Two steel tubes slide side by side in a rectangular guide, and this part is the running surface above them. Two lie in each guide, one from each mouth.

- Guide: 506 mm long, 88 mm wide and 108 mm high inside, with 3 mm corner radii.
- Sliding tubes: 40 mm wide, 90 mm high, 6 mm corner radii, 5 mm apart. They pass over the whole length.
- The 18 mm of spare height also holds a lower running surface of at least 6 mm and 1 mm of play.
- Fixing: one M8 countersunk bolt, 90°, head 17.9 mm, on the guide's centreline 25 mm from the mouth. Its nut is outside.
- Load: up to 8.7 kN from one tube, over some 115 mm next to the mouth.
- Grease, wet sand, slow strokes. 800 a year.

Steel on steel would gall in wet sand, so the running surface is acetal, which slides well with grease and takes up little water. The load is modest: 8.7 kN over 115 mm and the tube's 28 mm flat is 2.7 MPa on average. Peaks at the mouth will be higher and need a trial.

The strip is 250 × 80 × 8 mm. The width fits the guide's 82 mm flat roof and covers the flats of both tubes, and two strips fill the length with a small gap between them. The 8 mm leaves 10 mm below for the lower surface, its packing and the play.

The bolt hole is 9 mm, 102 mm from the strip's middle. Its countersink opens to 19.9 mm, so the head sits 1 mm below the surface and the tubes pass over it even after some wear. Outline and hole suit laser cutting from sheet; the countersink is drilled afterwards. A mould isn't worth its cost for a flat strip at this number.

The model, in CadQuery:

```python
"""Upper pad. Its bolt lies sunk between the two lanes

Drawn upside down: z = 0 lies against the guide's roof, and the tubes run on the face at z = 8.
The origin is the strip's middle, and +X points to the mouth. PAD_X and PAD_BOLT_X are measured from the guide's middle.
"""

import cadquery as cq

PAD_L = 250
PAD_W = 80
UPPER_PAD_T = 8
PAD_BORE = 9
PAD_SUNK = 1
PAD_X = 126
PAD_BOLT_X = 228
SUNK_HEAD_D = 17.92
PAD_HOLE_X, PAD_SINK = PAD_BOLT_X - PAD_X, SUNK_HEAD_D + 2 * PAD_SUNK


pad = (
    cq.Workplane("XY")
    .box(PAD_L, PAD_W, UPPER_PAD_T, centered=(True, True, False))
    .edges("|Z")
    .fillet(3)
    .faces(">Z")
    .workplane(origin=(PAD_HOLE_X, 0, UPPER_PAD_T))
    .cskHole(PAD_BORE, PAD_SINK, 90)
)

result = pad
```
